A robot lifts warm plastic parts with small vacuum cups. This is the cup's soft, replaceable end: it seals on the part, gives way and springs back.

1. It holds 75 g by a level face at -60 kPa, with a factor of four, on a flat spot 10 mm across.
2. It makes up 2 mm of height and 8 degrees of tilt together.
3. It fits a metal spigot under a flange 8 mm across. Measured down from the flange: neck 4 mm across to 2 mm, then head 6 mm across to 4 mm, with a 1 mm nose radius and 0.3 mm on the spigot's other corners. It seals there, carries 3 N, and goes on and off by hand without glue.
4. The head must never touch the work.
5. The free lip lies at most 10.5 mm below the flange. Cups stand 12 mm apart.
6. A 1.5 mm hexagon key must pass up the middle.
7. It works at 5 to 80 °C. We need 20,000 a year, plus spares.

Four times 75 g is 2.94 N, which at 60 kPa needs 49 mm². An 8 mm sealing circle gives 50 mm², and a 0.5 mm land around it makes the lip 9 mm.

Silicone of 40 Shore A stays soft over the whole temperature range. It also stretches enough to strip off a one-piece core, which forms the hollow and the entire sealing face, so no parting line crosses that face.

One fold, 9.6 mm across with walls of about 0.5 mm, gives stroke and tilt. It flexes over the lower 5 mm; the stacked walls leave about 3 mm of travel, to be tested, and the head stays 2 mm clear. The throat is 4.7 mm, wide enough for the key.

In the collar, a 3.9 mm ledge snaps into the neck. It is 2 mm thick at the root, thinner at the bore and chamfered on top, so it swings in behind the head. A 5.7 mm pocket grips the head and seals.

The model, in FreeCAD:

```python
"""Pad. Silicone of 40 Shore A, pigmented black, as moulded: collar, one fold and skirt.

The origin is the middle of the lip's face, with Z up; the flange bears at PAD_HEIGHT. Slopes are from level.
"""

import FreeCAD as App
import Part
from FreeCAD import Vector
from math import asin, atan2, cos, degrees, dist, radians, sin, tan

FLANGE_D = 8
NECK_D, NECK_LENGTH = 4, 2
HEAD_D = 6
SPIGOT_R = 0.3  # no corner of the spigot can cut the rubber
PAD_HEIGHT = 9
COLLAR_D = FLANGE_D
COLLAR_LENGTH, COLLAR_R = 4, 0.5
FOLD_D, FOLD_R, FOLD_Z = 9.6, 0.7, 3.05
FOLD_SLOPE = 35  # on top of the fold
UNDER_SLOPE = 45  # under the collar and under the fold
WAIST_R = 0.3
SKIRT_SLOPE = 33
LIP_D, LIP_EDGE = 9, 0.2
SUCTION_D = 8  # the sealing circle
THROAT_D, THROAT_Z = 4.7, 1.05
WALL = 0.5  # of the fold's flanks
INNER_R = 0.3
LEDGE_TAPER = 0.5  # rise of its underside
LEDGE_LEAD_IN = 0.7  # chamfer that opens it over the head's nose
LEDGE_GRIP = 0.1  # its bore is moulded this much under the neck
POCKET_LENGTH = 1.8  # straight, then a cone under the head's nose
POCKET_GRIP = 0.3  # moulded this much under the head, where it seals; the vacuum draws it tighter
LEDGE_Z = PAD_HEIGHT - NECK_LENGTH
LEDGE_TIP_Z = LEDGE_Z + LEDGE_TAPER
BELLOWS_TOP = PAD_HEIGHT - COLLAR_LENGTH  # the pad flexes from here down


def meet(a, slope_a, b, slope_b):
    """Where the lines through the points a and b (radius, height) cross; a slope rises outward."""
    rise_a, rise_b = tan(radians(slope_a)), tan(radians(slope_b))
    r = (b[1] - a[1] + rise_a * a[0] - rise_b * b[0]) / (rise_a - rise_b)
    return r, a[1] + rise_a * (r - a[0])


def on_fold(slope, depth=0):
    """Where the flank of that slope leaves the fold's crest, so deep under the skin."""
    reach, side = FOLD_R - depth, 1 if slope < 0 else -1
    return FOLD_D / 2 - FOLD_R + reach * sin(radians(abs(slope))), FOLD_Z + side * reach * cos(radians(slope))


def slope_to_throat(point):
    """The slope of the cone that runs from that point into the throat's round."""
    centre = (THROAT_D / 2 + INNER_R, THROAT_Z)
    side = 1 if point[1] > THROAT_Z else -1
    return degrees(atan2(point[1] - centre[1], point[0] - centre[0]) - side * asin(INNER_R / dist(point, centre)))


def half_section(corners):
    """A half section to revolve about Z, from corners (radius, height) or (radius, height, fillet)."""
    points = [Vector(corner[0], 0, corner[1]) for corner in corners]
    bends = []  # start, middle and end of each fillet, or the sharp corner alone
    for i, corner in enumerate(corners):
        point = points[i]
        if len(corner) == 2:
            bends.append([point])
            continue
        radius = corner[2]
        back = (points[i - 1] - point).normalize()
        ahead = (points[(i + 1) % len(points)] - point).normalize()
        half_angle = back.getAngle(ahead) / 2
        setback = radius / tan(half_angle)
        middle = point + (back + ahead).normalize() * (radius / sin(half_angle) - radius)
        bends.append([point + back * setback, middle, point + ahead * setback])
    edges = []
    for i, bend in enumerate(bends):
        edges.append(Part.LineSegment(bends[i - 1][-1], bend[0]).toShape())
        if len(bend) == 3:
            edges.append(Part.Arc(*bend).toShape())
    return Part.Face(Part.Wire(edges))


def pad_outside():
    """Corners of the pad's skin, from the lip up."""
    lip, collar_foot = (LIP_D / 2, LIP_EDGE), (COLLAR_D / 2, BELLOWS_TOP)
    under, over = on_fold(UNDER_SLOPE), on_fold(-FOLD_SLOPE)
    return [
        (LIP_D / 2, 0),
        lip,
        (*meet(lip, -SKIRT_SLOPE, under, UNDER_SLOPE), WAIST_R),  # lower waist
        (*meet(under, UNDER_SLOPE, over, -FOLD_SLOPE), FOLD_R),  # crest
        (*meet(over, -FOLD_SLOPE, collar_foot, UNDER_SLOPE), WAIST_R),  # upper waist
        (*collar_foot, COLLAR_R),
        (COLLAR_D / 2, PAD_HEIGHT),
    ]


def pad_inside():
    """Corners of the pad's hollow, from the sealing circle up. The skirt thins toward the lip."""
    seal = (SUCTION_D / 2, 0)
    under, over = on_fold(UNDER_SLOPE, WALL), on_fold(-FOLD_SLOPE, WALL)
    pocket, ledge = (HEAD_D - POCKET_GRIP) / 2, (NECK_D - LEDGE_GRIP) / 2
    pocket_foot = (pocket, LEDGE_Z - POCKET_LENGTH)
    return [
        seal,
        (*meet(seal, slope_to_throat(seal), under, slope_to_throat(under)), INNER_R),  # throat
        (*meet(under, slope_to_throat(under), over, -FOLD_SLOPE), INNER_R),  # inside the crest
        (*meet(over, -FOLD_SLOPE, pocket_foot, UNDER_SLOPE), INNER_R),  # inside the upper waist
        (*pocket_foot, INNER_R),
        (pocket, LEDGE_Z, SPIGOT_R),
        (ledge, LEDGE_TIP_Z, SPIGOT_R),  # the ledge snaps behind the spigot's head
        (ledge, PAD_HEIGHT - LEDGE_LEAD_IN, INNER_R),
        (ledge + LEDGE_LEAD_IN, PAD_HEIGHT, INNER_R),
    ]


section = half_section(pad_outside() + pad_inside()[::-1])
pad = section.revolve(Vector(0, 0, 0), Vector(0, 0, 1), 360)

result = pad
Part.show(result)
```
